Copper at up to 120 V DC lies in the eight slots of a motor stator and must not reach the iron. This part insulates one slot; 48,000 are needed a year.

- Stack: 78 ±0.25 mm long, open at both ends.
- Slot, measured from the motor axis: its sides run parallel to the two neighbouring poles' centre lines, 4.5 mm from them, from 29.8 to 35.5 mm out. Two flats at 35.5 mm, square to the poles, close the back. Inside corners are R1.
- The pole shoes slope inward from 29.8 mm to tips 28.4 mm from the axis, 19.2° from each pole's centre line.
- The copper keeps 0.55 mm from the iron.
- An end insulator stands 2.2 mm off each end of the stack.
- Creepage from copper to iron at the ends: at least 2 mm.
- Winding temperature: 110 °C.

One piece follows the whole slot wall, from one pole shoe round the back to the other, so no seam lies behind the copper. Its section is constant, which suits an extruded PET profile sawn to length. Coil and iron trap it on both sides, so it needn't be stiff at 110 °C.

The wall is 0.5 mm thick and drawn 0.02 mm off the iron. That uses 0.52 of the 0.55 mm allowed and lets the liner slide in endwise. Its corners follow the slot's R1. The edges stop 0.5 mm short of the shoes' tips, so they don't stand into the slot's mouth, where the wire comes in.

The length is 82 mm, 2 mm proud at each end. From copper to iron the path is then 0.5 mm across the edge and 2 mm down, 2.5 mm in all. On the tallest stack, with the liner pushed to one end, 2.05 mm is left. Between the end insulators there are 82.4 mm, so 0.15 mm of play is left on the shortest stack.

CAD program (CadQuery, mm):

```python
"""Slot liner."""

import math
import cadquery as cq

SHEET = 0.5  # thickness of all laminations
STATOR_SHEETS = 156
STACK_L = STATOR_SHEETS * SHEET  # stacked to this height +-0.25 under the press, with a sheet more or less as the strip runs
STATOR_BORE = 52.2
POLES = 8
SLOT_ANGLE = 180 / POLES
POLE_TEETH, POLE_TOOTH_PITCH = 6, 7.1
TOOTH_W = 1.3
POLE_W = 9
SHOE_BACK, SHOE_TIP = 29.8, 28.4  # from the axis to the back of a pole shoe, at the stem and at its tips
YOKE = 35.5  # from the axis to the back of the slots
SLOT_R = 1
LINER_T, LINER_GAP, LINER_PROUD = 0.5, 0.02, 2  # standing out at both ends, the liners give 2.5 of creepage from copper to iron
LINER_L = STACK_L + 2 * LINER_PROUD


def tan(angle):
    return math.tan(math.radians(angle))


def polar(radius, angle):
    return radius * math.cos(math.radians(angle)), radius * math.sin(math.radians(angle))


def turned(point, angle):
    """A point turned about the origin."""
    c, s = polar(1, angle)
    return c * point[0] - s * point[1], s * point[0] + c * point[1]


def extruded(corners, length):
    """A prism through corners (x, y) or (x, y, radius)."""
    body = cq.Workplane("XY").polyline([c[:2] for c in corners]).close().extrude(length)
    for radius in sorted({c[2] for c in corners if len(c) > 2}):
        spots = [c[:2] for c in corners if c[2:] == (radius,)]
        body = (
            body.edges("|Z")
            .filter(lambda e: any(math.dist(e.Center().toTuple()[:2], p) < 1e-4 for p in spots))
            .fillet(radius)
        )
    return body


def slot_wall():
    """The wall of the slot that follows the pole on the x axis, from one shoe's tip to the other's."""
    shoe = (POLE_TEETH - 1) / 2 * POLE_TOOTH_PITCH + math.degrees(TOOTH_W / STATOR_BORE)
    side = [polar(SHOE_TIP, shoe), (SHOE_BACK, POLE_W / 2), (YOKE, POLE_W / 2)]
    return [*side, (YOKE, YOKE * tan(SLOT_ANGLE)), *[turned((x, -y), 2 * SLOT_ANGLE) for x, y in reversed(side)]]


def liner_wall(inset):
    """The slot's wall moved into the slot by inset, and stopped a little short of the shoes' tips."""
    wall = [cq.Vector(x, y, 0) for x, y in slot_wall()]
    ways = [(b - a).normalized() for a, b in zip(wall, wall[1:])]
    normals = [cq.Vector(-w.y, w.x, 0) for w in ways]
    bends = [p + (a + b) * (inset / (1 + a.dot(b))) for p, a, b in zip(wall[1:], normals, normals[1:])]
    first, last = wall[0] + ways[0] * 0.5 + normals[0] * inset, wall[-1] - ways[-1] * 0.5 + normals[-1] * inset
    return [(first.x, first.y), *[(p.x, p.y, SLOT_R - inset) for p in bends], (last.x, last.y)]


def liner_corners():
    return liner_wall(LINER_GAP) + liner_wall(LINER_GAP + LINER_T)[::-1]


result = extruded(liner_corners(), LINER_L)
```
